We need the bottom tier of a small walking robot's body, 50 a year, for indoor use. The datum is the middle of its underside: x left, y back, z up.

Two standard servos (case 40 x 20 mm) stand in it, shafts down, at x ±25, y -10. The case middles are at y 0, the gear decks flush with the underside, and the tails at z 36.5. Their flanges, 54 x 18.5 x 2.5, face down at z 7, with holes on 48 x 10. Each flange end has a gusset on that face, 6 long and 1.5 high.

The next tier has a 104 x 84 outline with R5 corners and 2 mm walls. Its M3 screws come down at x ±24, y ±36.5 and reach 6 mm below the joint.

Forked legs, 20 wide, swivel 30° each way under the floor on the shaft axes. At zero their backs stand at y 27.5, each with a mark up its middle. Two three-wire leads rise between them and move with every step. A toggle switch with an M6 bush and a 13 x 8 x 10 body goes in the back.

On one leg, a servo carries 6.6 N and 0.17 N m sideways.

The leg pushes its servo up, off its seat, so the flange screws carry the robot. I give each servo a seat 7 mm thick: it brings the gear deck flush, and it takes the last 7 mm of a 2.9 x 9.5 screw. Small sloped reliefs let the flange lie flat over its gussets.

It is printed in PLA, floor down, with floor and walls of 2 mm. A height of 38 mm clears the servo tails by 1.5. Four columns hold melted-in M3 inserts, and thin tongues on 45° corbels locate the next tier without supports.

The leads enter through a 26 x 12 slot between the hip axes, which the legs don't cover at 30° of swing. Both its edges are broken, because the leads slide there. A rib at the front takes a cable tie for them, and one at the back holds the switch's wires. Two more ribs stand 8.6 mm apart and stop the switch from turning. Shallow ticks underneath mark the legs' zero.

The part in FreeCAD (millimetres):

```python
"""Base."""

import FreeCAD as App
import Part
from FreeCAD import Vector

PLAY = 0.3  # a side, between two printed pieces
LEAD_IN = 0.4
SEAM = 0.3  # chamfer on each tier's lower edge
INSERT_D = 4.0
INSERT_HOLE_L = 7.5
PILOT_D = 2.3
TICK = (0.8, 6.0, 0.4)  # zero marks of the hips
SERVO_L = 40.0
SERVO_W = 20.0
SHAFT_OFFSET = 10.0  # shaft to the middle of the case
FLANGE_Z = 27.0
FLANGE_T = 2.5
FLANGE_PITCH = (48.0, 10.0)
FLANGE_TOP = FLANGE_Z + FLANGE_T
RELIEF_L, RELIEF_W, RELIEF_H = 7.6, 3.0, 2.2  # for a gusset, in each face that an ear lies on
DECK_Z = 36.5
SEAT_H = DECK_Z - FLANGE_TOP  # a seat this thick brings the gear deck flush
WINDOW_L, WINDOW_W = SERVO_L + 0.6, SERVO_W + 0.6
MOUNT_L = 56.0
HORN_RIM_Z = 43.0
WIDTH, DEPTH, CORNER_R, WALL = 104.0, 84.0, 5.0, 2.0
BASE_H = 38.0
COLUMN_R = 4.5
TIER_X = 24.0
TIER_Y = 36.5
TONGUE_H, TONGUE_T, TONGUE_END, SHORT_TONGUE = 2.4, 1.4, 12.0, 10.0  # locate the tier above
HIP_X, HIP_Y = 25.0, -SHAFT_OFFSET
LEAD_SLOT_L, LEAD_SLOT_W, LEAD_SLOT_Y, LEAD_SLOT_EDGE = 26.0, 12.0, -7.0, 0.6
SWITCH_Z, SWITCH_BODY, SWITCH_BUSH, SWITCH_KEY = 20.0, (13.0, 8.0, 10.0), (6.0, 8.0), 1.6  # miniature toggle, M6 x 0.75, in the back
WIRE_D = 1.2
SUPPLY_WIRE_D = 2.0
TIE_TUNNEL = (1.8, 3.2)
RIB_W, RIB_H, TIE_Z, TIE_SPAN = 10.0, 33.0, 28.0, 4.4  # the span holds the rib's bar and one wire
SUPPLY_RIB_X = -38.5
RIBS = [(0.0, -1, WIRE_D), (SUPPLY_RIB_X, 1, SUPPLY_WIRE_D)]  # x, front or back, wire
STRAP_T = 5.0
ANKLE_SERVO_Y = -10.5  # bottom plate of the servo at the leg's lower end, counted from the hip axis
LEG_BACK = ANKLE_SERVO_Y + HORN_RIM_Z + STRAP_T
SIDES = (1, -1)  # the robot's left, then its right


def grid(pitch, middle=(0, 0)):
    """The four corners of a hole pattern."""
    return [(middle[0] + i * pitch[0] / 2, middle[1] + j * pitch[1] / 2) for i in (-1, 1) for j in (-1, 1)]


TIER_SCREWS = grid((2 * TIER_X, 2 * TIER_Y))


def block(length, width, height, x=0, y=0):
    """A box that stands on z = 0 with its middle at x, y."""
    return Part.makeBox(length, width, height, Vector(x - length / 2, y - width / 2, 0))


def rounded_block(length, width, radius, height, x=0, y=0):
    """A block with rounded upright edges."""
    body = block(length, width, height, x, y)
    return body.makeFillet(radius, [e for e in body.Edges if e.BoundBox.ZLength > height / 2])


def prism(points, direction):
    """A polygon, extruded."""
    return Part.Face(Part.makePolygon(points + points[:1])).extrude(direction)


def mouths(shape, z, d):
    """The rims of the upright holes of one diameter at height z."""
    return [e for e in shape.Edges if isinstance(e.Curve, Part.Circle) and abs(e.CenterOfMass.z - z) < 0.01 and abs(2 * e.Curve.Radius - d) < 0.01]


def tier_columns():
    """Sections of the four columns that take the tier screws."""
    columns = []
    for x, y in TIER_SCREWS:
        out = COLUMN_R if y > 0 else -COLUMN_R
        a, b = Vector(x - COLUMN_R, y, 0), Vector(x + COLUMN_R, y, 0)
        c, d = Vector(x + COLUMN_R, y + out, 0), Vector(x - COLUMN_R, y + out, 0)
        columns.append(Part.Face(Part.Wire([
            Part.Arc(a, Vector(x, y - out, 0), b).toShape(),
            Part.LineSegment(b, c).toShape(),
            Part.LineSegment(c, d).toShape(),
            Part.LineSegment(d, a).toShape(),
        ])))
    return columns


def gusset_section(length, height):
    """Both gussets of a standard servo's flange, or their reliefs: x runs along the case from its middle, y from the flange toward the shaft."""
    return [(-SERVO_L / 2 - length, 0), (SERVO_L / 2 + length, 0), (SERVO_L / 2, height), (-SERVO_L / 2, height)]


def tier_ring(height):
    """Walls and columns of a body tier."""
    ring = rounded_block(WIDTH, DEPTH, CORNER_R, height)
    ring = ring.makeChamfer(SEAM, [e for e in ring.Edges if abs(e.CenterOfMass.z) < 0.01])
    ring = ring.cut(rounded_block(WIDTH - 2 * WALL, DEPTH - 2 * WALL, CORNER_R - WALL, height))
    parts = [column.extrude(Vector(0, 0, height)) for column in tier_columns()]
    # Tongues on 45 degree corbels locate the next tier: one on each side wall, two in front and two behind
    reach, short_x = PLAY + TONGUE_T, WIDTH / 2 - TONGUE_END - SHORT_TONGUE / 2
    section = [(0, 0), (-PLAY, 0), (-PLAY, TONGUE_H - LEAD_IN), (-PLAY - LEAD_IN, TONGUE_H), (-reach, TONGUE_H), (-reach, -1), (0, -1 - reach)]
    length = DEPTH - 2 * TONGUE_END
    for side in SIDES:
        points = [Vector(side * (WIDTH / 2 - WALL + u), -length / 2, height + v) for u, v in section]
        parts.append(prism(points, Vector(0, length, 0)))
        for x in (short_x, -short_x):
            points = [Vector(x - SHORT_TONGUE / 2, side * (DEPTH / 2 - WALL + u), height + v) for u, v in section]
            parts.append(prism(points, Vector(SHORT_TONGUE, 0, 0)))
    return ring.multiFuse(parts).removeSplitter()


base = tier_ring(BASE_H)
floor = rounded_block(WIDTH - WALL, DEPTH - WALL, CORNER_R, WALL)
# Seats for two standard servos, shaft down
hips = [(side * HIP_X, 0) for side in SIDES]
seats = [rounded_block(WINDOW_W + 2 * WALL, MOUNT_L, WALL, SEAT_H, x, y) for x, y in hips]
base = base.multiFuse([floor] + seats).removeSplitter()
base = base.cut([block(WINDOW_W, WINDOW_L, SEAT_H, x, y) for x, y in hips])
rims = []
for e in base.Edges:
    c = e.CenterOfMass
    if abs(c.z - SEAT_H) < 0.01 and abs(abs(c.x) - HIP_X) < WINDOW_W / 2 + 0.01 and abs(c.y) < WINDOW_L / 2 + 0.01:
        rims.append(e)
base = base.makeChamfer(LEAD_IN, rims)

pilots = [Part.makeCylinder(PILOT_D / 2, SEAT_H, Vector(x, y, 0)) for hip in hips for x, y in grid(FLANGE_PITCH[::-1], hip)]
r = LEAD_SLOT_W / 2
front, back = LEAD_SLOT_Y - LEAD_SLOT_L / 2 + r, LEAD_SLOT_Y + LEAD_SLOT_L / 2 - r
slot = Part.Face(Part.Wire([
    Part.Arc(Vector(r, back, 0), Vector(0, back + r, 0), Vector(-r, back, 0)).toShape(),
    Part.LineSegment(Vector(-r, back, 0), Vector(-r, front, 0)).toShape(),
    Part.Arc(Vector(-r, front, 0), Vector(0, front - r, 0), Vector(r, front, 0)).toShape(),
    Part.LineSegment(Vector(r, front, 0), Vector(r, back, 0)).toShape(),
])).extrude(Vector(0, 0, SEAT_H))
base = base.cut(pilots + [slot])
# The ankle leads slide in the slot, so both its edges are broken
slot_edges = []
for e in base.Edges:
    c = e.CenterOfMass
    if e.BoundBox.ZLength < 0.01 and abs(c.x) < LEAD_SLOT_W and abs(c.y - LEAD_SLOT_Y) < LEAD_SLOT_L / 2:
        slot_edges.append(e)
base = base.makeChamfer(LEAD_SLOT_EDGE, slot_edges)

# Reliefs for the servos' gussets let the flanges lie flat
reliefs = []
for x, y in hips:
    points = [Vector(x - RELIEF_W / 2, y + u, SEAT_H - v) for u, v in gusset_section(RELIEF_L, RELIEF_H)]
    reliefs.append(prism(points, Vector(RELIEF_W, 0, 0)))
base = base.cut(reliefs)

# Ribs for the cable ties, each with a gabled tunnel
wide, high = TIE_TUNNEL
ribs = []
for x, end, wire in RIBS:
    thick = wide + TIE_SPAN - wire
    bar = block(RIB_W, thick, RIB_H, x, end * (DEPTH / 2 - WALL - thick / 2))
    section = [(0, 0), (wide, 0), (wide, high), (wide / 2, high + wide / 2), (0, high)]
    points = [Vector(x - RIB_W / 2, end * (DEPTH / 2 - WALL - u), TIE_Z - high / 2 + v) for u, v in section]
    ribs.append(bar.cut(prism(points, Vector(RIB_W, 0, 0))))
base = base.multiFuse(ribs).removeSplitter()

# Holes for the tier screws' inserts
base = base.cut([Part.makeCylinder(INSERT_D / 2, INSERT_HOLE_L, Vector(x, y, BASE_H - INSERT_HOLE_L)) for x, y in TIER_SCREWS])
base = base.makeChamfer(SEAM, mouths(base, BASE_H, INSERT_D))

# The toggle switch lies between two ribs, which keep its throw upright
keys = [
    block(SWITCH_KEY, SWITCH_KEY, SWITCH_Z + SWITCH_BODY[0] / 2, side * (SWITCH_BODY[1] / 2 + PLAY + SWITCH_KEY / 2), DEPTH / 2 - WALL - SWITCH_KEY / 2)
    for side in SIDES
]
base = base.multiFuse(keys).removeSplitter()
bush_r = SWITCH_BUSH[0] / 2 + PLAY / 2
bush_at = Vector(0, DEPTH / 2 - WALL, SWITCH_Z)
base = base.cut(Part.makeCylinder(bush_r, WALL, bush_at, Vector(0, 1, 0)))
base = base.cut(Part.makeCone(bush_r + SEAM, 0, bush_r + SEAM, bush_at, Vector(0, 1, 0)))

# Zero marks behind the legs
base = base.cut([block(*TICK, side * HIP_X, HIP_Y + LEG_BACK + TICK[1] / 2) for side in SIDES])

result = base.removeSplitter()
Part.show(result)
```
